- Closes a service hatch low on the side of a robot's cast base, and carries the encoder battery on its inside.
- Datum: centre of the hatch, 44 mm above the floor of the foot.
- Hatch opening 72 × 42 mm, in a flat face at least 108 mm wide that reaches 40 mm above the datum.
- Four M4 threads at ±40.6 mm across and ±26.6 mm up; a flat rubber gasket, 0.85 mm thick when squeezed, lies between.
- Battery holder, 60 × 30 mm, glued on; 67 g with its cell.
- Must keep water out at 1 m depth and stand hosing and knocks from shoes.
- Opened every few years to change the cell. 800 a year.

One metre of water presses on the opening with only 0.0098 × 72 × 42 = 30 N, so strength is no issue. What counts is that the plate stays flat between screws 81 mm apart and keeps the gasket squeezed. I take 3 mm stainless steel, which also stands kicks and survives a scratch in its paint. The leak test must confirm the long sides.

A flat blank needs no tool: it is laser cut, deburred and painted. It measures 104 × 76 mm, which leaves a band of 16 to 17 mm for the gasket round the opening and ends 6 mm above the floor. The corners have a 22 mm radius, and the four 4.5 mm holes follow them. The inner face stays plain, so the battery holder can be glued to it and comes out through the hatch with the plate.

The part in CadQuery (millimetres):

```python
"""Side plate."""

import math
import cadquery as cq

CLEAR = {3: 3.4, 4: 4.5, 5: 5.5, 6: 6.6, 8: 9, 10: 11, 16: 18}

RIM = 16
width, height, corner, thick = 104, 76, 22, 3

inset = corner - (corner - RIM / 2 + 1) * math.cos(math.radians(45))

plate = (
    cq.Workplane("XY")
    .box(width, height, thick, centered=(True, True, False))
    .edges("|Z")
    .fillet(corner)
    .faces(">Z")
    .workplane(origin=(0, 0, thick))
    .rect(width - 2 * inset, height - 2 * inset, forConstruction=True)
    .vertices()
    .hole(CLEAR[4])
)

result = plate
```
